- Takes side thrust between a lift carriage and the web of a steel channel, sliding at 35 mm/s on a greased, unpainted face.
- Thrust: 20 kN.
- It sits in the end of a 45 mm axle, which has an M30 × 1.5 thread, 26 deep, and an M6 thread on the axis below that. The axle ends 8 from the web.
- Welded channels vary, so the play must be set on the finished machine to about 0.25 and then stay put.
- The only access is a 20 mm threaded hole in the web, in line with the axle.
- Needed: 120 a year.

Play that is set from the front, through a small hole, suggests a block that screws in and out. The stem is M30 × 1.5, so a sixth of a turn moves the face 0.25. A 12 mm hexagon socket takes a key that passes the hole in the web. An M6 screw through the middle pulls on the thread and locks it at any angle.

The head is 44 across and 5 thick. With 0.25 of play, 2.75 remains behind it for adjustment. Its face, less the chamfer and the socket, is 1,260 mm², so the pressure is 20,000 / 1,260 = 16 MPa. Greased phosphor bronze takes that at this speed, and wears before the channel does.

A relief behind the head lets the thread run out. The block is turned from bar and the socket is broached.

CAD program (CadQuery, mm):

```python
"""Slide block. Takes the side thrust on the channel's web at z = 0. It screws in and out to set the play, and a screw through it locks the thread"""

import math

import cadquery as cq

CLEAR = {4: 4.5, 5: 5.5, 6: 6.6, 8: 9, 10: 11, 12: 13.5, 16: 17.5, 20: 22, 24: 25}
LEAD_IN = 1
PAD_D = 44
PAD_T = 5
PAD_L = 27
PAD_THREAD = (30, 1.5)
PAD_RELIEF = (27.7, 2.5)
PAD_SOCKET = (12, 16)


def hexagon(flats, z=0):
    return cq.Workplane("XY", origin=(0, 0, z)).polygon(6, flats / math.cos(math.pi / 6))


stem, neck, under = PAD_THREAD[0] / 2, PAD_RELIEF[0] / 2, -PAD_T - PAD_RELIEF[1]
block = (
    cq.Workplane("XZ")
    .polyline([(0, 0), (PAD_D / 2, 0), (PAD_D / 2, -PAD_T), (neck, -PAD_T), (neck, under), (stem, under), (stem, -PAD_L), (0, -PAD_L)])
    .close()
    .revolve(360, (0, 0), (0, 1))
    .faces("<Z or >Z")
    .edges("%CIRCLE")
    .chamfer(LEAD_IN)
    .cut(hexagon(PAD_SOCKET[0]).extrude(-PAD_SOCKET[1]))
    .faces(">Z")
    .workplane(origin=(0, 0, 0))
    .hole(CLEAR[6])
)

result = block
```
